Upper of two lugs that hold a swing-out stabilizer arm on a glazing robot. Datum: the hinge axis, with x along the folded arm and y outward.

- The hinge leans 13° from upright. The lug's underside is 26 mm above the arm's middle, and there the tub wall is 62.4 mm inboard of the hinge.
- The arm is 50 mm square and swings 90°, from x to y, on a 25 mm pin.
- A 12 mm lock pin drops through lugs and arm, 62 mm from the hinge, in both end positions.
- Two 12 mm stop bars stand between the lugs at (-31, 62) and (70, -31).
- With the arm out and a full pane aside, the roller may carry 3.1 kN. The pin then presses this lug toward the tub with about 26 kN.
- 240 a year, outdoors.

At 26 kN the pin's seat decides the thickness. In 10 mm plate the pressure is 26,000 / (25 × 10) = 104 MPa, which S355 carries without a bush. The plate is laser-cut, and its pin hole is reamed in line with the lower lug's after welding, so the pin goes through both.

The back edge is straight, 138 mm long, and set 62.4 mm from the hinge so that it meets the tub wall along its whole length. The force presses the lug onto the wall over that length.

Two 12.5 mm holes, one on each axis, take the lock pin in the folded and the spread position. Two of 12.4 mm take the stop bars for welding. The outer corner is rounded at 75 mm, because people walk past it, and the other at 18 mm.

The part in build123d (millimetres):

```python
"""Upper lug."""

import math
from build123d import *

SLIP = 0.4
SMALL_PIN_D = 25
TUB_Y = 250
STAB_AT = (-1190, 305, 180)
STAB_LEAN = 13
STAB_SQ = 50
LOCK_HOLE = 12.5
STAB_LUG_T = 10
STAB_GAP = 26
LOCK_R = 62
STOP_D = 12


def run(corners, closed=False):
    """The edges of a line through corners (x, y) or (x, y, radius)."""
    points, bends = [Vector(*c[:2]) for c in corners], []
    for k, corner in enumerate(corners):
        here = points[k]
        if len(corner) < 3 or not corner[2]:
            bends.append((here, here))
            continue
        back, on = (points[k - 1] - here).normalized(), (points[(k + 1) % len(points)] - here).normalized()
        reach = corner[2] / math.tan(math.radians(back.get_angle(on)) / 2)
        bends.append((here + back * reach, here + on * reach))
    edges = []
    for k, (a, b) in enumerate(bends):
        edges += [Edge.make_tangent_arc(a, points[k] - a, b)] if (b - a).length > 1e-6 else []
        edges += [Edge.make_line(b, bends[(k + 1) % len(bends)][0])] if closed or k < len(bends) - 1 else []
    return edges


def outline(corners):
    face = Face(Wire(run(corners, closed=True)))
    return face if face.normal_at().Z > 0 else -face


def plate(shape, t, holes=(), windows=()):
    """A flat piece on z = 0, with holes (x, y, d) and windows."""
    with BuildPart() as piece:
        with BuildSketch():
            add(shape)
            for x, y, d in holes:
                with Locations((x, y)):
                    Circle(d / 2, mode=Mode.SUBTRACT)
            for window in windows:
                add(window, mode=Mode.SUBTRACT)
        extrude(amount=t)
    return piece.part


STAB_STOPS = [(-(STAB_SQ + STOP_D) / 2, LOCK_R), (LOCK_R + 8, -(STAB_SQ + STOP_D) / 2)]
z = STAB_GAP

lean = math.radians(STAB_LEAN)
back = (STAB_AT[1] - TUB_Y + z * math.sin(lean)) / math.cos(lean)
shape = outline([(-50, -back), (88, -back), (88, 84, 75), (-50, 84, 18)])

result = plate(shape, STAB_LUG_T,
             [(0, 0, SMALL_PIN_D), (LOCK_R, 0, LOCK_HOLE), (0, LOCK_R, LOCK_HOLE), *((x, y, STOP_D + SLIP) for x, y in STAB_STOPS)])
```
